- Closes the underside of a toy radar's motor pod and holds the pod on a frame ball.
- Datum: the mouth of the ball's hole. The ball has 20 mm radius, a 2 mm wall and a 7 mm hole.
- Pod cup, ABS: its rim is 13.5 mm up, with a rebate of 34 mm diameter that ends at 14.8 mm, on a ledge with an energy director 0.3 mm high. A notch 3.4 mm wide in the rim lets two leads out and needs closing from below.
- Motor: its back is 17.5 mm up. A 6 mm boss projects 1.3 mm from it, and two terminals project 2.5 mm, 8 mm from the axis. It must not slide back.
- Loads: 20 N from a hand on top; 4 N when the toy is lifted by its head; 0.3 N of imbalance 78 mm up.
- A child plugs it in with at most 25 N.
- 30,000 a year.

The base joins an ABS cup for good, so it is ABS too and can be welded by ultrasound. The disc is 33.8 mm across and 1.3 mm thick at its edge, flush with the rebate, and bellies down by 0.8 mm in the middle, where the plug joins.

The plug is in one piece with it: two barbed prongs on loops 18 mm wide, cupped to the ball. The loops take the hand's 20 N and resist rocking. The imbalance gives 0.3 N × 78 mm = 0.023 N m; I expect the plug to hold about 0.5 N m. The barbs are 0.8 mm high, as these prongs are short and stiff.

A ring on top, 9.4 mm outside and 6.8 mm inside, ends 0.1 mm short of the motor's back. It surrounds the boss and stays inside the terminals. A 3.2 mm key fills the notch below the leads and sets the base's angle. Two mould halves form the plug, and a slide forms the top.

The model, in CadQuery:

```python
"""Pod base."""

import math
import cadquery as cq

DRAFT = 1
LEAD_IN = 0.4
PLAY = 0.2  # between mouldings that locate each other
BALL_R, BALL_WALL = 20, 2
HOLE_D = 7
HOLE_CHAMFER = 0.3
SEAT = math.sqrt(BALL_R**2 - (HOLE_D / 2 + HOLE_CHAMFER) ** 2)  # from a ball's centre to a hole's outer edge
GRIP = SEAT - math.sqrt((BALL_R - BALL_WALL) ** 2 - (HOLE_D / 2) ** 2)  # length of a hole
NECK_D, BARB, BARB_LAND = 6.9, 1, 0.4
BARB_R, BARB_ANGLE = 3.2, 45  # a barb is rounder than the hole, so that its back slides on its middle and no corner locks
BARB_PRELOAD = 0.35  # the prongs stay sprung by this much, and their backs draw the loops tight on the ball
SHALLOW_BARB = 0.8  # on the pod's short and stiff prongs
TIP_D, TIP_GAP, TIP_L, TIP_T = 6, 4, 5.5, 5.6
LOOP_W, LOOP_H, LOOP_T, LOOP_R, LOOP_HEEL_R, LOOP_WALL, LOOP_SLOT = 18, 5.2, 7, 2.4, 0.8, 2, 13
LOOP_TOP = BALL_R + LOOP_H - SEAT  # from the plug's shoulder
SLOT_W = 2
ROD_D = 9.5
COLLAR_D = 14
MOTOR_L = 12.3
MOTOR_BOSS_D = 6
MOTOR_BOSS_H = 1.2
GEAR_W, GEAR_GAP = 1.6, 0.4
FIRST_STAGE = MOTOR_BOSS_H + PLAY
SECOND_STAGE = FIRST_STAGE + GEAR_W + GEAR_GAP
GEAR_ROOM = SECOND_STAGE + GEAR_W + GEAR_GAP
POD_BOTTOM = 13.5
POD_TOP = 37
POD_D = 36
POD_WALL = 1.6
POD_SLOT, POD_BELLY = 12.4, 0.8
POD_REBATE_D = 34
POD_BASE_T = 1.3
POD_ROOF = 1.8
BACK_RING_D = 9.4  # on the base, behind the motor
NOTCH_W = 3.4
POD_FLOOR = POD_BOTTOM + POD_BASE_T
ROOF_AT = POD_TOP - POD_ROOF
MOTOR_AT = ROOF_AT - GEAR_ROOM


def turned(points):
    """A round feature, from the (radius, height) corners of its half section."""
    return cq.Workplane("XZ").polyline(points).close().revolve(360, (0, 0, 0), (0, 1, 0))


def rounded(wire, corners, radius):
    """The wire with its selected corners filleted."""
    return wire.fillet2D(radius, cq.Workplane(obj=wire).vertices(corners).vals())


def drafted(section, depth, draft):
    """A section on the XZ plane, extruded by depth to both sides. section(grown) draws it, larger by grown all round."""
    end = section(-depth * math.tan(math.radians(draft))).moved(cq.Location((0, -depth, 0)))
    half = cq.Solid.makeLoft([section(0), end], True)
    return cq.Workplane(obj=half).mirror("XZ", union=True)


def on_ball(x, radius=BALL_R):
    """The point at x on the upper side of a ball that sits at a plug's shoulder."""
    return x, math.sqrt(radius**2 - x**2) - SEAT


def prongs(barb=BARB, angle=BARB_ANGLE, width=TIP_T):
    """A plug's prongs before they are slotted: shoulder on z = 0, tips toward -z, barbs along X. Their backs lean by angle from the axis."""
    tip, reach, slope = GRIP + TIP_L, NECK_D / 2 + barb + 0.02, math.tan(math.radians(angle))
    start, crest = GRIP - (BARB_PRELOAD + LEAD_IN) / slope, GRIP + (barb - BARB_PRELOAD) / slope
    circles = [
        cq.Wire.makeCircle(BARB_R, cq.Vector(NECK_D / 2 - BARB_R + x, 0, z), cq.Vector(0, 0, 1))
        for x, z in ((-LEAD_IN, -start), (barb, -crest), (barb, -tip - 1))
    ]
    return (
        cq.Workplane(obj=cq.Solid.makeLoft(circles, True))
        .union(cq.Workplane("XY").cylinder(2 * tip + 1, NECK_D / 2))
        .intersect(turned([(0, LOOP_WALL), (reach, LOOP_WALL), (reach, -crest - BARB_LAND), (TIP_D / 2, -tip), (0, -tip)]))
        .intersect(cq.Workplane("XY", origin=(SLOT_W / 4, 0, 0)).box(LOOP_W, width, 4 * tip, centered=(False, True, True)))
        .mirror("YZ", union=True)
    )


def loop_section(grown):
    """The outline of the loops, which follows the ball and is flat across the hole's mouth."""
    side, outer, inner = LOOP_W / 2 + grown, BALL_R + LOOP_H + grown, BALL_R - grown
    mouth = math.sqrt(inner**2 - (SEAT - grown) ** 2)
    loops = (
        cq.Workplane("XZ")
        .moveTo(*on_ball(-side, outer))
        .threePointArc(on_ball(0, outer), on_ball(side, outer))
        .lineTo(*on_ball(side, inner))
        .threePointArc(on_ball(LOOP_W / 3, inner), on_ball(mouth, inner))
        .lineTo(*on_ball(-mouth, inner))
        .threePointArc(on_ball(-LOOP_W / 3, inner), on_ball(-side, inner))
        .close()
        .val()
    )
    loops = rounded(loops, ">Z", LOOP_R + grown)
    return rounded(loops, "<Z", LOOP_HEEL_R + grown)


def looped_plug(shank=0, barb=BARB):
    """The prongs on their loops, which lie along X and follow the ball, with a shank up to that height."""
    root = LOOP_TOP - LOOP_WALL / 2
    plug = drafted(loop_section, LOOP_T / 2, DRAFT).union(prongs(barb))
    if shank:
        rod = cq.Workplane("XY", origin=(0, 0, root)).circle(ROD_D / 2).extrude(shank - root)
        plug = plug.union(rod.intersect(cq.Workplane("XY").box(LOOP_W, LOOP_T, 4 * shank)))
    return plug


def slot_section(depth, grown):
    """The slot that parts the prongs. It widens toward the tips, which leaves them room to close."""
    tip, root = GRIP + TIP_L + LEAD_IN, SLOT_W / 2
    slope = (TIP_GAP / 2 - root) / tip
    lean = math.hypot(1, slope)
    end = root + slope * (tip + grown) + lean * grown
    bend = grown * (lean - 1) / slope
    points = [
        (-end, -tip - grown),
        (end, -tip - grown),
        (root + grown, bend),
        (root + grown, depth + grown),
        (-root - grown, depth + grown),
        (-root - grown, bend),
    ]
    return rounded(cq.Workplane("XZ").polyline(points).close().val(), ">Z", 0.8 * root + grown)


def loop_slot_section(grown):
    """The slot that opens the loops, an arc with round ends."""
    middle, gap = BALL_R + LOOP_H / 2, LOOP_H - 2 * LOOP_WALL
    spread = math.asin((LOOP_SLOT - gap) / 2 / middle)
    inner, outer = middle - gap / 2 - grown, middle + gap / 2 + grown
    inner_x, outer_x = inner * math.sin(spread), outer * math.sin(spread)
    return (
        cq.Workplane("XZ")
        .moveTo(*on_ball(-outer_x, outer))
        .threePointArc(on_ball(0, outer), on_ball(outer_x, outer))
        .tangentArcPoint(on_ball(inner_x, inner), relative=False)
        .threePointArc(on_ball(0, inner), on_ball(-inner_x, inner))
        .tangentArcPoint(on_ball(-outer_x, outer), relative=False)
        .close()
        .val()
    )


def plug_slots(depth):
    """The cross-shaped slot that parts the prongs and opens the loops, narrowest at the parting plane."""
    parting = drafted(lambda grown: slot_section(depth, grown), COLLAR_D / 2, -DRAFT)
    return parting.union(drafted(loop_slot_section, ROD_D / 2, -DRAFT))


rim, back = (POD_REBATE_D - PLAY) / 2, MOTOR_AT - MOTOR_L - PLAY / 2
plug, slots = looped_plug(POD_BOTTOM, SHALLOW_BARB), plug_slots(POD_SLOT)
base = (
    turned([(0, POD_BOTTOM - POD_BELLY), (rim, POD_BOTTOM), (rim, POD_FLOOR), (0, POD_FLOOR)])
    .union(plug)
    .cut(slots)
)

# backs the motor
ring = (
    cq.Workplane("XY", origin=(0, 0, POD_FLOOR))
    .circle(BACK_RING_D / 2)
    .circle(MOTOR_BOSS_D / 2 + LEAD_IN)
    .extrude(back - POD_FLOOR)
)

# the key in the cup's notch
key = (
    cq.Workplane("XY", origin=(0, POD_D / 2 - PLAY - POD_WALL, POD_BOTTOM))
    .box(NOTCH_W - PLAY, POD_WALL, POD_BASE_T, centered=(True, False, False))
)

result = base.union(ring).union(key)
```
